Where the inner shaft of a coaxial toy rotor leaves the lower rotor's hub, it needs a bearing. The shaft is 1.4 steel. The hub is plastic, 3.2 across outside, and its pocket will be moulded to suit your part, open at the top. Shaft and hub turn in opposite senses at up to 2,900 rpm each.

Measured down from the hub's top face: two steel pins point at the axis at 1.6, with their tips 1.2 from it, or 1.1 when their end float of 0.1 is taken up, and the lower rotor's tube ends at 9.5. That tube has a 1.6 bore, and the shaft must stay off it. The bearing also takes side blows on the upper rotor in falls. It is put in once, from above, and stays. Grease is applied at assembly only. 500,000 a year.

The two speeds add up to 5,800 rpm, or 0.43 m/s at the shaft's surface. That is mild, but falls load this spot, and the shaft has only 0.1 all round in the tube. So the bearing must be closer than a moulded hole: brass, bored 1.45, turned from bar.

The pins limit the outside. At 2.1 across, the bush clears their tips by 0.15, or by 0.05 when their float is taken up, and leaves the hub a wall of 0.55. Its own wall is 0.325, enough to press in without closing the bore. The pocket should be moulded 2.06 across, but a smooth bush can slacken there as the plastic creeps. So the bush has a diamond knurl over its top 1, clear of the pins, with crests 2.18 across. They bite 0.06 into the plastic all round, and leave 0.51 of the hub's wall outside them. The knurl is rolled before the bore is cut, so that it can't squeeze the thin wall. The program draws it as a plain band, as wide as its crests.

A length of 2.5 is nearly twice the shaft's diameter, which spreads a side blow. There is no flange, because no thrust reaches it. The outside tapers by 0.1 over its last 0.3, so it starts straight in the pocket, and the bore is bevelled at that same end, where the shaft enters.

The part in build123d (millimetres):

```python
"""Top bush. Its outer end lies on z = 0, level with the hub's top face, and z runs down into the hub."""

from build123d import *

PLAY = 0.1  # what the taper takes off the outside's radius, and the bevel of the bore
LEAD_IN = 0.15
TOP_BUSH_D = 2.1
TOP_BUSH_BORE = 1.45
TOP_BUSH_L = 2.5
KNURL_D, KNURL_L = 2.18, 1  # diamond knurl that holds the bush in its pocket of 2.06, drawn as a plain band over its crests

r, bore = TOP_BUSH_D / 2, TOP_BUSH_BORE / 2
with BuildPart() as bush:
    with BuildSketch(Plane.XZ):
        Polygon((bore, 0), (KNURL_D / 2, 0), (KNURL_D / 2, KNURL_L), (r, KNURL_L), (r, TOP_BUSH_L - 2 * LEAD_IN), (r - PLAY, TOP_BUSH_L), (bore + PLAY, TOP_BUSH_L), (bore, TOP_BUSH_L - PLAY), align=None)
    revolve()

result = bush.part
```
